- When a switch is thrown open, its rotor must not coast on to earth. This latch stops it, and the earthing spindle's pin moves the latch aside.
- Datum: the rotor's axis, x right, z up, seen from the front.
- Pivot: a 15 mm post at (127, 95), with 10 mm free along it.
- The rotor's spur reaches from radius 30 to 47. At open, its face lies 37.5° below the x axis. It moves clockwise toward earth and may go 2° at most.
- The earthing spindle is at (45, 77.9). Its 12 mm pin runs anticlockwise on a radius of 57. The spur must be free while the pin passes from 65° to 35° below the horizontal.
- A fixed 12 mm pin crosses the layer at (74, 128.2).
- A leg spring of 1.8 wire holds the latch in.
- The spur may strike at about 1.7 m/s, an estimate.
- 500 a year.

The latch takes a blow at every overrun, so I cut it from 9.53 mm wear steel of 450 HB. It is hard as delivered and needs no heat treatment.

Its nose waits 1.6° past the spur's open position and overlaps the spur by 6.5. The spur pulls along a line about 5 mm beside the post's centre, on the side that draws the nose in. A harder blow therefore can't throw it out.

The edge that meets the earthing pin is a hollow arc. With the latch lifted by 3°, this arc has a radius of 63 about the earthing spindle, the pin's outer reach. The pin can then run along it and hold the latch still. The nose is 154 from the post, so 3° moves it by 8 mm, enough to clear the 6.5.

The fixed pin passes through a slot 12.2 wide, which limits the swing to 6° without another stop. The bore is 15.2, and a 2.2 hole takes the spring's leg.

The model, in CadQuery:

```python
"""Open latch. Its nose takes the rotor's spur, square to the line of its post. The earthing spindle's pin runs along its hollow edge.

The origin is on the rotor's axis, at the latch's rear face. Here y is the brief's z, up, and z points to the front.
"""

from math import atan2, cos, degrees, dist, radians, sin
import cadquery as cq


def polar(radius, angle, about=(0, 0)):
    return about[0] + radius * cos(radians(angle)), about[1] + radius * sin(radians(angle))


HEAVY = 9.53
SLIP = 0.2  # holes that a pin slips into are cut so much over size
CENTRES = 90
SLANT = 60
EARTH_AT = polar(CENTRES, SLANT)
POSTS = [(-95, 150), (127, 95), (-35, -166)]
POST_D = 15
DRIVE_R = 57
STOP_R = 58
PIN = 12
STOP_PINS = [polar(CENTRES + STOP_R, SLANT + angle) for angle in (180, 0)]
SPUR_R = 47
SPUR_FACE = -37.5
LATCH_AT = POSTS[1]
LATCH_NOSE_R = 40.5
LATCH_PLAY = 1.6
LATCH_LIFT = 3
LATCH_SWING = 6
LATCH_CAM, LATCH_EYE = (-65, -50, -35), (31, -100)  # angles about the earthing spindle; the spring's eye: radius, angle
PAWL_HOLE = 2.2


def slot(start, end, width):
    middle = (start[0] + end[0]) / 2, (start[1] + end[1]) / 2
    angle = degrees(atan2(end[1] - start[1], end[0] - start[0]))
    return cq.Workplane("XY").center(*middle).slot2D(dist(start, end) + width, width, angle).extrude(HEAVY)


def lowered(point, angle):
    x, y = point[0] - LATCH_AT[0], point[1] - LATCH_AT[1]
    c, s = cos(radians(angle)), sin(radians(angle))
    return LATCH_AT[0] + x * c + y * s, LATCH_AT[1] - x * s + y * c


face, cam = SPUR_FACE - LATCH_PLAY, [lowered(polar(DRIVE_R + PIN / 2, angle, EARTH_AT), LATCH_LIFT) for angle in LATCH_CAM]
nose = [polar(SPUR_R + 2, face), polar(LATCH_NOSE_R, face), polar(LATCH_NOSE_R, face - 8), polar(SPUR_R + 5, face - 27)]
rest, lifted = STOP_PINS[1], lowered(STOP_PINS[1], LATCH_SWING)
between = (rest[0] + lifted[0]) / 2, (rest[1] + lifted[1]) / 2

latch = (
    cq.Workplane("XY")
    .moveTo(*cam[2])
    .threePointArc(cam[1], cam[0])
    .polyline(
        [(51, 13), (50, -12), *nose, (28, -53), (50, -44), (84, 6), (130, 54), (136, 95), (118, 95), (110, 62)],
        includeCurrent=True,
    )
    .close()
    .extrude(HEAVY)
    .edges("|Z")
    .fillet(1)
    .union(slot(LATCH_AT, between, 32))
    .cut(cq.Workplane("XY").moveTo(*LATCH_AT).circle(POST_D / 2 + 0.1).extrude(HEAVY))
    .cut(slot(rest, lifted, PIN + SLIP))
    .cut(cq.Workplane("XY").moveTo(*polar(*LATCH_EYE, LATCH_AT)).circle(PAWL_HOLE / 2).extrude(HEAVY))
)

result = latch
```
